Design the replaceable gripping face for the swinging jaw of a sheet clamp. Distances are ahead of the jaw's pivot; heights are from the jaw's underside.

The jaw is 14.5 mm wide and ends at 78. A slot crosses its underside from 49 to 69, 5.2 mm deep. Two M6 screws come down through it on its centre line, at 45 and 70, and reach 11.5 mm below the underside. The sheet lies 13 mm below the underside, and a hard steel point presses it up at 51.5, 0.65 mm off the centre line.

On one side of the jaw a stop overhangs: its lower face slopes down toward the pivot at 19 degrees and crosses the underside's level at 35.8.

Worst loads are 2,400 N upward at the point and 890 N pulling forward. The jaw swings 75 degrees in about 0.1 s, oily. 300 a year.

This piece sits far out on a jaw that swings fast, so I mill it from 7075 bar: about 41 g, where steel would be 115.

The body is 45.5 x 22 mm and 13 high. A rib, 19.9 mm long and 5 high, fills the jaw's slot with 0.1 mm of play and takes the forward pull, so the screws need not. The front screw's hole bites into the rib, leaving about 8 x 5 mm of its flank: 890 N makes 22 MPa there. Both flanks are cut from one zero, since that fit matters. A front lip hangs over the jaw's end with 0.2 mm of gap, so it does not fight the rib.

The M6 threads run through to the gripping face and hold the screws over 11.5 mm, nearly two diameters. The steel point lands 3 mm clear of the nearer hole, on solid metal under the rib.

A 1.5 mm bevel on the upper rear edge passes the stop with 0.4 mm to spare.

The part in build123d (millimetres):

```python
"""Upper tip. Origin: at the pivot's x, on the face that bears on the jaw."""

from math import radians, tan
from build123d import *

M5 = 5
M6 = 6
CLEAR = {M5: 5.5, M6: 6.6}
SMALL_LEAD = 0.3  # chamfer on the top edges of the rib and the front lip
DRILL_POINT = 140
JAW_END_X = -78
JAW_UNDER_Z = 25
SEAT_X0 = -69
SEAT_X1 = -49
TIP_SCREWS_X = (-70, -45)
TIP_X0, TIP_X1, TIP_W, TIP_FACE_Z, TIP_RIB_H = -81, -35.5, 22, 12, 5
TIP_LIP_GAP, TIP_KEY_PLAY = 0.2, 0.05
TIP_BEVEL = 1.5  # clears the stop above the tip's rear edge
TIP_RIBS = [(TIP_X0, JAW_END_X - TIP_LIP_GAP), (SEAT_X0 + TIP_KEY_PLAY, SEAT_X1 - TIP_KEY_PLAY)]


def side(y):
    """The plane at y, with x and z as its axes; its normal is -y."""
    return Plane.XZ.offset(-y)


def nearest(shapes, *points):
    return [shapes.sort_by_distance(point)[0] for point in points]


def half_section(*points):
    """A closed outline of (radius, z), to be revolved about z."""
    with BuildSketch(Plane.XZ) as outline:
        with BuildLine():
            Polyline(*points, close=True)
        make_face()
    return outline.sketch


def hole(*steps, lead=0, point=False):
    """The room of a hole that goes down from z = 0 in steps of (diameter, depth)."""
    points, top = [(0, 0)], 0
    for d, depth in steps:
        points += [(d / 2 + lead, 0), (d / 2, -lead)] if lead and not top else [(d / 2, -top)]
        points.append((d / 2, -depth))
        top = depth
    points.append((0, -top - point * d / 2 / tan(radians(DRILL_POINT / 2))))
    with BuildPart() as room:
        revolve(half_section(*points), Axis.Z)
    return room.part


with BuildPart() as tip:
    with BuildSketch(side(0)):
        with Locations((TIP_X0, TIP_FACE_Z - JAW_UNDER_Z)):
            Rectangle(TIP_X1 - TIP_X0, JAW_UNDER_Z - TIP_FACE_Z, align=Align.MIN)
        for x0, x1 in TIP_RIBS:
            with Locations((x0, 0)):
                Rectangle(x1 - x0, TIP_RIB_H, align=Align.MIN)
    extrude(amount=TIP_W / 2, both=True)
    chamfer(tip.edges().filter_by(Axis.Y).group_by(Axis.Z)[-1], SMALL_LEAD)
    chamfer(nearest(tip.edges(), (TIP_X1, 0, 0)), TIP_BEVEL)
    with Locations(*[(x, 0, TIP_RIB_H) for x in TIP_SCREWS_X]):
        add(hole((CLEAR[M6], TIP_RIB_H), (M6, TIP_RIB_H + JAW_UNDER_Z - TIP_FACE_Z)), mode=Mode.SUBTRACT)

result = tip.part
```
